- Carries the free end of a small steel worm in a prosthetic finger drive, and takes its end thrust.
- Datum: inner face of the housing's end wall, which is 2.5 mm thick.
- The wall has an 8.5 mm reamed seat, in line with the motor. The worm, 8.4 mm over its thread, is put in through this seat first. Two 3.2 mm ways for the motor's screws, centred 4.5 mm either side of the seat's axis, notch it right through and leave 77% of its circumference.
- Worm end: a 2.94 mm journal, 2.75 mm long, behind a shoulder of 5.5 mm diameter that stands 0.05 mm inside the datum.
- Thrust toward the wall: 120 N when driving, 214 N in overload. Speed 220 rpm, in short runs, greased.
- A nylon wall stands 0.65 mm beyond the end wall's outer face.
- Five per hand, 750 a year.

The worm has to pass through the seat, so the bush must fill an 8.5 mm hole although its journal is only 2.94 mm. I turn it from phosphor bronze, which runs well on greased steel.

The body is 8.54 mm across, a 0.04 mm press fit, with a small lead-in to start it straight. The bore is 3.0 mm and closes slightly when pressed. The body is as long as the wall, 2.5 mm, so its end face lies level with the datum and keeps the worm's 0.05 mm of end play.

That face is the thrust bearing. Between 3 and 5.5 mm diameter it has 16.7 mm², so 214 N gives 13 MPa.

A flange of 10 x 0.4 mm sets the depth when the bush is pressed in from outside. It can't resist the thrust, which pushes outward. The fit does that, with retaining compound, and the nylon wall lies only 0.25 mm behind the flange as a backstop. Between the seat's notches and behind the lead-in, the body has 45 mm² of contact, which 214 N shears with 4.7 MPa. The compound must therefore be a high-strength grade.

The model, in CadQuery:

```python
"""Worm bush. z = 0 is the end wall's outer face, where the flange seats, and Z points outward; the brief's datum, the inner face, is z = -2.5.

END_WALL gives the wall's two faces as measured from the finger's knuckle; only their distance counts here.
"""

import cadquery as cq

END_WALL = (6.7, 9.2)
WORM_BUSH_D = 8.54
WORM_BUSH_FLANGE = (10, 0.4)
PIN_HOLE = 3


def turned(profile):
    """A solid of revolution about Z from its half section (radius, z)."""
    return cq.Workplane("XZ").polyline(profile).close().revolve(360, (0, 0), (0, 1))


(flange, high), r, long = WORM_BUSH_FLANGE, WORM_BUSH_D / 2, END_WALL[1] - END_WALL[0]

result = turned([(PIN_HOLE / 2, high), (PIN_HOLE / 2, -long), (r - 0.15, -long), (r, 0.3 - long), (r, 0), (flange / 2, 0), (flange / 2, high)])
```
